A hydraulic cylinder pushes on a 20 mm pin that sits in two 5 mm link plates. When the cylinder swings, it tries to turn the pin with it, and that would wear out the holes in the plates. I need a small part that stops the pin from turning and also keeps it from moving out.

Datum is the pin's centre. The pin's end is flush with the outside of the link and has an M10 thread in its middle. The link has a hole for an M6 bolt 40 mm away.

The cylinder pushes with up to 35 kN. With greased steel at a friction of 0.1, that is 35 N m on the pin. The part sits outdoors among grass and hoses, so keep it flat. 20 a year.

A flat plate, screwed to both pin and link, does the job. It is cut by laser from 4 mm S355 and zinc-plated.

The hole over the pin is 11 mm, for the M10, and the one over the link 6.6 mm, for the M6, 40 mm apart. The outline is a belt round two circles, 15 mm in radius at the pin and 10 at the link. The large end overlaps the 20 mm pin by 5 mm all round, so the pin can't pass.

The M10 holds the pin by friction. With about 38 kN of preload, a friction of 0.15 and a mean radius of 7.2 mm it holds 41 N m, against the 35 needed. The M6, 40 mm away, keeps the plate from turning and takes 35 / 0.04 = 0.9 kN. Beside the large hole, the plate sees about 61 MPa. Nothing sharp is left to catch a hose.

The part in FreeCAD (millimetres):

```python
"""Pin flag."""

import math
import FreeCAD as App
import Part
from FreeCAD import Vector

CLEAR = {3: 3.4, 4: 4.5, 6: 6.6, 8: 9, 10: 11, 12: 13.5, 16: 17.5}
FLAG_L = 40
FLAG_T = 4


def polar(radius, degrees, about=(0, 0)):
    return Vector(about[0] + radius * math.cos(math.radians(degrees)), about[1] + radius * math.sin(math.radians(degrees)), 0)


def hull(a, b):
    """The face inside a belt round circles (x, y, radius), the second to the +x side of the first."""
    lean = math.degrees(math.acos((a[2] - b[2]) / math.dist(a[:2], b[:2])))
    a_top, a_bottom = polar(a[2], lean, a), polar(a[2], -lean, a)
    b_top, b_bottom = polar(b[2], lean, b), polar(b[2], -lean, b)
    edges = [
        Part.Arc(a_top, polar(a[2], 180, a), a_bottom).toShape(),
        Part.LineSegment(a_bottom, b_bottom).toShape(),
        Part.Arc(b_bottom, polar(b[2], 0, b), b_top).toShape(),
        Part.LineSegment(b_top, a_top).toShape(),
    ]
    return Part.Face(Part.Wire(edges))


def hole(d, x, y):
    return Part.makeCylinder(d / 2, FLAG_T + 2, Vector(x, y, -1))


flag = hull((0, 0, 15), (FLAG_L, 0, 10)).extrude(Vector(0, 0, FLAG_T))
flag = flag.cut(hole(CLEAR[10], 0, 0))
flag = flag.cut(hole(CLEAR[6], FLAG_L, 0))

result = flag
Part.show(result)
```
